A screw-driven slide needs a plate at one end that carries the customer's stepper in line with the screw. All heights here are from the screw's axis. The slide's bed is 150 mm wide, with its mounting face 51.5 mm below; its end has three M8 threads 60 mm apart, 36.5 mm below, and two 3 mm pins 71.5 mm either side, 48 mm below. Two motors must fit without an adapter: NEMA 23, with a flange of 56.4 to 57.3 mm and 5.1 mm holes on a 47.14 mm square, and NEMA 34, with a 73.025 mm pilot and 5.5 mm holes on a 69.6 mm square. A coupling up to 40 mm across turns behind the plate. The motor gives up to 4.5 N m and weighs up to 5 kg. We make 1,000 a year.

Two motor faces share one centre, so I step them in depth. A 73.1 mm recess, 2.5 mm deep, centres the NEMA 34 pilot within 0.04 mm. A 58 mm square pocket, 3.5 mm deep, clears the NEMA 23 flange, which its four M5 screws centre in their 5.1 mm holes. M5 also passes the larger motor's holes, so one drill and one tap serve all eight.

The plate is milled from 15 mm 6061-T6 and anodised, with both motor seats cut in one set-up to keep them concentric. Its top is 41.5 mm above the axis, which leaves 4.2 mm of metal over the upper NEMA 34 threads. Its lower edge stays 0.5 mm clear of the mounting face.

The M8 heads sink 2.5 mm below the outer face, because the NEMA 34 flange covers the middle one. One pin fits a hole and the other a slot, so small errors in their spacing do not matter. The 50 mm opening passes the coupling.

The model, in OpenSCAD:

```openscad
// Motor plate.

$fn = 96;

TAP_DRILL = 4.2;  // M5
CLEARANCE = 9;  // M8
COUNTERBORE = 14;  // M8
EDGE = 0.5;
BASE_W = 150;
BASE_H = 30;
CELL = 30;
SEAT_DEEP = 0.5;
SEAT_Z = BASE_H - SEAT_DEEP;
AXIS_Z = SEAT_Z + 22;
PLATE_T = 15;
MOTOR_PLATE_H = 93;
PLATE_SINK = 10.5;
// in the lower corners of the base
PLATE_DOWEL = 3;
PLATE_DOWEL_IN = 3.5;
PLATE_DOWEL_HOLE = 6;
PLATE_SLOT = [4, 3.02];  // a pin in this slot clocks the plate; a second pin, in a round hole, locates it
PLATE_LIFT = 0.5;  // the plate stays clear of the face that the base is bolted to
MOTOR_OPENING = 50;
NEMA23_HOLES = 47.14;
NEMA34_HOLES = 69.6;
// four M5 fill the 5.1 holes of a NEMA 23 flange and centre it within about 0.1
NEMA23_SCREW = 5;
NEMA23_THREAD = 9;
// four M5 pass the 5.5 holes of a NEMA 34 flange, which its pilot centres
NEMA34_SCREW = 5;
NEMA34_THREAD = 12.5;
// clears NEMA 23 flanges of 56.4 to 57.3
NEMA23_POCKET = 58;
NEMA23_DEEP = 3.5;
NEMA23_CORNER = 3.5;
// takes the NEMA 34 pilot
NEMA34_PILOT = 73.1;
NEMA34_DEEP = 2.5;

eps = 0.01;

function grid(step_x, step_y, count_x = 2, count_y = 2, centre = [0, 0]) = [
    for (j = [0 : count_y - 1], i = [0 : count_x - 1])
        centre + [step_x * (i - (count_x - 1) / 2), step_y * (j - (count_y - 1) / 2)]
];

PLATE_SCREW_SPOTS = grid(2 * CELL, 0, 3, 1, [0, BASE_H / 2 - AXIS_Z]);
PLATE_DOWEL_SPOTS = grid(BASE_W - 2 * PLATE_DOWEL_IN, 0, 2, 1, [0, PLATE_DOWEL_IN - AXIS_Z]);
PLATE_HOLE_SPOT = PLATE_DOWEL_SPOTS[0];
PLATE_SLOT_SPOT = PLATE_DOWEL_SPOTS[1];

// What a tapped hole takes away below z = 0.
module tapped_hole(size, thread, drilled) {
    translate([0, 0, -thread])
        cylinder(d = size, h = thread + eps);
    translate([0, 0, -drilled - eps])
        cylinder(d = TAP_DRILL, h = drilled + 2 * eps);
}

module chamfered_rectangle(width, height, corner) {
    hull() {
        square([width - 2 * corner, height], center = true);
        square([width, height - 2 * corner], center = true);
    }
}

// A chamfered plate from z = 0 up, whose lower edge lies at y = -below.
module slab(width, height, thickness, below, corner = EDGE) {
    translate([0, height / 2 - below, 0])
        hull() {
            linear_extrude(thickness)
                offset(delta = -EDGE)
                    chamfered_rectangle(width, height, corner);
            translate([0, 0, EDGE])
                linear_extrude(thickness - 2 * EDGE)
                    chamfered_rectangle(width, height, corner);
        }
}

module slot(length, width) {
    hull()
        for (side = [-1, 1])
            translate([side * (length - width) / 2, 0])
                circle(d = width);
}

// The plate with its screw holes and pin slot. The origin is on the screw's axis in the inner face; z points outward.
module end_plate_blank(height) {
    difference() {
        slab(BASE_W, height - PLATE_LIFT, PLATE_T, AXIS_Z - PLATE_LIFT);
        for (spot = PLATE_SCREW_SPOTS)
            translate(spot) {
                translate([0, 0, -eps])
                    cylinder(d = CLEARANCE, h = PLATE_T + 2 * eps);
                translate([0, 0, PLATE_T - PLATE_SINK])
                    cylinder(d = COUNTERBORE, h = PLATE_SINK + eps);
            }
        translate([PLATE_SLOT_SPOT[0], PLATE_SLOT_SPOT[1], -eps])
            linear_extrude(PLATE_DOWEL_HOLE + eps)
                slot(PLATE_SLOT[0], PLATE_SLOT[1]);
    }
}

difference() {
    end_plate_blank(MOTOR_PLATE_H);

    translate([PLATE_HOLE_SPOT[0], PLATE_HOLE_SPOT[1], -eps])
        cylinder(d = PLATE_DOWEL, h = PLATE_DOWEL_HOLE + eps);

    // NEMA 34 pilot
    translate([0, 0, PLATE_T - NEMA34_DEEP])
        cylinder(d = NEMA34_PILOT, h = NEMA34_DEEP + eps, $fn = 240);

    // NEMA 23 flange
    translate([0, 0, PLATE_T - NEMA23_DEEP])
        linear_extrude(NEMA23_DEEP + eps)
            offset(r = NEMA23_CORNER)
                square(NEMA23_POCKET - 2 * NEMA23_CORNER, center = true);

    translate([0, 0, -eps]) {
        cylinder(d = MOTOR_OPENING, h = PLATE_T + 2 * eps, $fn = 240);
        cylinder(r1 = MOTOR_OPENING / 2 + EDGE + eps, r2 = MOTOR_OPENING / 2 - eps,
                 h = EDGE + 2 * eps, $fn = 240);
    }

    for (spot = grid(NEMA23_HOLES, NEMA23_HOLES))
        translate([spot[0], spot[1], PLATE_T - NEMA23_DEEP])
            tapped_hole(NEMA23_SCREW, NEMA23_THREAD, PLATE_T);
    for (spot = grid(NEMA34_HOLES, NEMA34_HOLES))
        translate([spot[0], spot[1], PLATE_T])
            tapped_hole(NEMA34_SCREW, NEMA34_THREAD, PLATE_T);
}
```
